- Shields two light sensors that look for the top of a stack of pavers, from beside the load.
- Datum: the lower sensor's optical axis. The second sensor is 100 mm above it.
- Each sensor is 26 mm wide, 48 mm high and 26 mm deep, its lens 2 mm more. Two M5 x 30 screws, 15 mm above and below its axis, leave 5 mm of thread behind it.
- A vertical rod stands 42.5 mm to one side of the sensors' axes. Two clamping blocks reach 20 mm from the rod toward the guard, from 32 to 6 mm below the datum and from 206 to 232 mm above it.
- Separate plates close top and bottom.
- Knocks from stray pavers, dust. Twelve a year.

Open toward the stack and closed on three sides: that is a channel. I use 45 x 35 x 5 mm in S235, sawn to 283 mm, long enough to back both sensors and give both clamping blocks a full weld.

The 45 mm width puts the side wall 22.5 mm from the sensors' axes, just where the blocks end. Inside, 35 mm leaves 4.5 mm on each side of a sensor.

Four M5 holes are tapped in the back wall, whose 5 mm matches the thread that the screws have left.

The channel is 30 mm deep inside, which sets the lenses 2 mm behind its edges. Stray pavers come from the open side, and with a channel 5 mm shallower a flat face meets the lenses 3 mm before it meets the steel. The side walls, 17.5 mm from the axes, still keep the view free. A paver's corner can still reach in.

The end plates must be 45 x 35 mm to cover the channel's ends, which I ask of their designer.

The model, in build123d:

```python
"""Sensor guard. z = 0 is its lower end, 43 mm below the lower sensor's axis; y = 0 is the outside of its back, and it opens toward +y.

GUARD_Z and EYE_Z are heights above the floor, as the whole machine is drawn.
"""

from collections import namedtuple
from build123d import *

BACK = (0, 1, 0)
UP = (0, 0, 1)
SIDES = (1, -1)
ON_BASE = (Align.CENTER, Align.CENTER, Align.MIN)
Section = namedtuple("Section", "w h wall", defaults=(0, 0))  # here the channel's width, depth and wall
Bore = namedtuple("Bore", "at along d depth kind size", defaults=("plain", 0))  # kind: plain, blind, tap (size: fine pitch), ream, hone, seat (flat floor), sink (size: mouth)
GUARD = Section(45, 35, 5)  # its edges stand 2 mm in front of the lenses
GUARD_Z = (1267, 1550)
EYE_Z = (1310, 1410)
SMALL_BOX_PITCH = 30
SENSOR_GUARD_HOLES = [Bore((0, 0, z - GUARD_Z[0] + s * SMALL_BOX_PITCH / 2), BACK, 5, GUARD.wall, "tap") for z in EYE_Z for s in SIDES]


def block(x, y, z, mode=Mode.ADD):
    with Locations((sum(x) / 2, sum(y) / 2, sum(z) / 2)):
        Box(abs(x[1] - x[0]), abs(y[1] - y[0]), abs(z[1] - z[0]), mode=mode)


def rod(d, length, at=(0, 0, 0), along=UP, mode=Mode.ADD):
    with Locations(Plane(origin=at, z_dir=along).location):
        Cylinder(d / 2, length, align=ON_BASE, mode=mode)


def drill(holes):
    for hole in holes:
        rod(hole.d, hole.depth, hole.at, hole.along, Mode.SUBTRACT)
        if hole.kind == "sink":
            with Locations(Plane(origin=hole.at, z_dir=hole.along).location):
                Cone(hole.size / 2, 1, hole.size / 2 - 1, align=ON_BASE, mode=Mode.SUBTRACT)


with BuildPart() as guard:
    height = (0, GUARD_Z[1] - GUARD_Z[0])
    block((-GUARD.w / 2, GUARD.w / 2), (0, GUARD.h), height)
    block((GUARD.wall - GUARD.w / 2, GUARD.w / 2 - GUARD.wall), (GUARD.wall, GUARD.h), height, Mode.SUBTRACT)
    drill(SENSOR_GUARD_HOLES)

result = guard.part
```
